At the back of a servo motor an encoder sits in a round room that has to be closed against hosed water (IP65) and opened for service. The cover meets a flat face with a 132 mm bore, which is smooth to 7.3 mm deep, narrows to 130 mm beyond that, and flares to 133.4 mm over the first 1.7 mm at its mouth. Four M4 threads lie 73 mm from the axis, at 60, 150, 240 and 330 degrees, counted anticlockwise from the right as seen from behind. The face's outline is a 138.7 mm square with stepped corner grooves, its top flat standing 70 mm above the axis. The encoder ends 10 mm inside the joint. No load acts beyond handling, and the room reaches about 95 °C. We make 3,000 motors a year, with one cover each.

I die-cast the cover in A380, as the outline, hollow spigot and notches then come out of one die; only the spigot, the joint face and the screw holes are machined. The plate is 5 mm thick at the rim, which gives the countersunk M4 heads their depth, and 3 mm in the middle.

The seal is an O-ring round the spigot, so it doesn't depend on how evenly the flat joint closes. Its groove leaves 2 mm for a 2.5 mm cord, a squeeze of one fifth. The spigot is 7 mm long and 0.06 mm smaller than the bore.

That O-ring also holds the cover in once the screws are out. Two opposite notches in the joint face, 1.5 mm deep and open at the corner grooves, let a screwdriver lever it off. They lie outside the sealed bore.

The model, in FreeCAD:

```python
"""Rear cover. z = 0 is the face that meets the rear shield."""

import math
import FreeCAD as App
import Part
from FreeCAD import Vector

FRAME = 140
HALF = FRAME / 2  # from the axis to the top flat
RIDGE = 44.5  # from the middle of a flat to the wall of the corner groove
RIDGE_BEVEL = 3
LAND = 55  # where the 45 degree land of the groove meets that wall
COVER_X = 310
LENGTH = 315
STOCK = 0.5
CLEAR = {3: 3.4, 4: 4.5, 5: 5.5}
TIE_R, TIE_ANGLE = 73, 30  # the rear shield's own four M5 screws, one to a ridge, set like a pinwheel; this cover hides them
SPIGOT_L = 7
SPIGOT_PLAY = 0.06
GROOVE_AT, GROOVE_W, GROOVE_DEPTH = 1.8, 3, 2  # squeezes the cord by 20 % and is 82 % full
SHIELD_INSET = 0.65  # what the draft of the rear shield's sides takes off each of them at the joint
ROOM_D = 132
COVER_T, COVER_WALL = LENGTH - COVER_X, 3
COVER_ANGLE = 90 - TIE_ANGLE  # four M4 screws in the other ridges
COVER_SINK_D = 8.96
PRY_AT, PRY_W, PRY_H = (40.5, 61), 8, 1.5  # two opposite notches take a screwdriver, to lever the cover out of its O-ring


def polar(radius, angle):
    return radius * math.cos(math.radians(angle)), radius * math.sin(math.radians(angle))


def mirrored(half):
    """A whole outline from its right half, which runs upward."""
    return [*half, *[(-p[0], *p[1:]) for p in reversed(half)]]


COVER_HOLES = [polar(TIE_R, COVER_ANGLE + 90 * k) for k in range(4)]


def outline(points, z=0):
    """A closed wire through (x, y) or (x, y, corner radius)."""
    corners = [Vector(p[0], p[1], z) for p in points]
    runs = []
    for i, p in enumerate(points):
        corner = corners[i]
        if len(p) > 2:
            back = (corners[i - 1] - corner).normalize()
            ahead = (corners[(i + 1) % len(corners)] - corner).normalize()
            inward = (back + ahead).normalize()
            half_angle = back.getAngle(ahead) / 2
            reach = p[2] / math.tan(half_angle)
            middle = corner + inward * (p[2] / math.sin(half_angle) - p[2])
            runs.append([corner + back * reach, middle, corner + ahead * reach])
        else:
            runs.append([corner])
    edges = []
    for i, run in enumerate(runs):
        edges.append(Part.LineSegment(runs[i - 1][-1], run[0]).toShape())
        if len(run) > 1:
            edges.append(Part.Arc(*run).toShape())
    return Part.Wire(edges)


def turned(points):
    """A half section through (radius, z), revolved about z."""
    wire = outline(points).rotated(Vector(0, 0, 0), Vector(1, 0, 0), 90)
    return Part.Face(wire).revolve(Vector(0, 0, 0), Vector(0, 0, 1), 360)


def drafted(section, height, angle):
    """A solid from z = 0 up, whose draft starts at the cast face, STOCK below."""
    slope = math.tan(math.radians(angle))
    wires = [outline(section((z + STOCK) * slope), z) for z in (0, height)]
    return Part.makeLoft(wires, True, True)


def frame_points(inset, top, convex, concave):
    """The body's section: a square with a stepped groove along each corner."""
    flat, wall = HALF - inset, RIDGE - inset
    bevel = HALF + RIDGE - RIDGE_BEVEL - inset * math.sqrt(2)
    land = RIDGE + LAND - inset * math.sqrt(2)
    eighth = [(flat, bevel - flat, convex), (bevel - wall, wall, convex), (land - wall, wall, concave)]
    quarter = [*eighth, *[(y, x, r) for x, y, r in reversed(eighth)]]
    half = [*[(x, -y, r) for x, y, r in reversed(quarter)], *quarter[:-1], (bevel - top, top, convex)]
    return mirrored(half)


def spigot_points(d, z, way):
    """The turned side of a spigot with its O-ring groove, from the shoulder at z to the tip."""
    r, floor = (d - SPIGOT_PLAY) / 2, d / 2 - GROOVE_DEPTH
    steps = [(r, 0), (r, GROOVE_AT), (floor, GROOVE_AT), (floor, GROOVE_AT + GROOVE_W), (r, GROOVE_AT + GROOVE_W), (r, SPIGOT_L - 0.8), (r - 0.5, SPIGOT_L)]
    return [(a, z + way * b) for a, b in steps]


def plate_section(draft):
    return frame_points(SHIELD_INSET + draft, HALF - draft, 1.5 - draft, 1.5 + draft)


def pry_section(draft):
    a, r = PRY_W / 2 - draft, 1 - draft
    return [(-a, -a, r), (a, -a, r), (a, a, r), (-a, a, r)]


def pry_notches():
    x, y = PRY_AT
    notch = drafted(pry_section, PRY_H, 5)
    return [notch.translated(Vector(*at, 0)) for at in ((x + PRY_W / 2, y), (-x - PRY_W / 2, -y))]


def cover_screw_hole(x, y):
    r, sink = CLEAR[4] / 2, COVER_SINK_D / 2
    depth = sink - r  # 90 degree countersink
    hole = Part.makeCylinder(r, COVER_T, Vector(x, y, 0))
    return hole.fuse(Part.makeCone(r, sink, depth, Vector(x, y, COVER_T - depth)))


plate = drafted(plate_section, COVER_T, 2)
spigot = turned([(0, 0), *spigot_points(ROOM_D, 0, -1), (0, -SPIGOT_L)])
cover = plate.fuse(spigot).removeSplitter()

ring = ROOM_D / 2 - 4.5
room = turned([(0, -SPIGOT_L), (ring, -SPIGOT_L), (ring - 0.6, COVER_T - COVER_WALL, 2), (0, COVER_T - COVER_WALL)])
cover = cover.cut(room)

for notch in pry_notches():
    cover = cover.cut(notch)
for x, y in COVER_HOLES:
    cover = cover.cut(cover_screw_hole(x, y))

result = cover.removeSplitter()
Part.show(result)
```
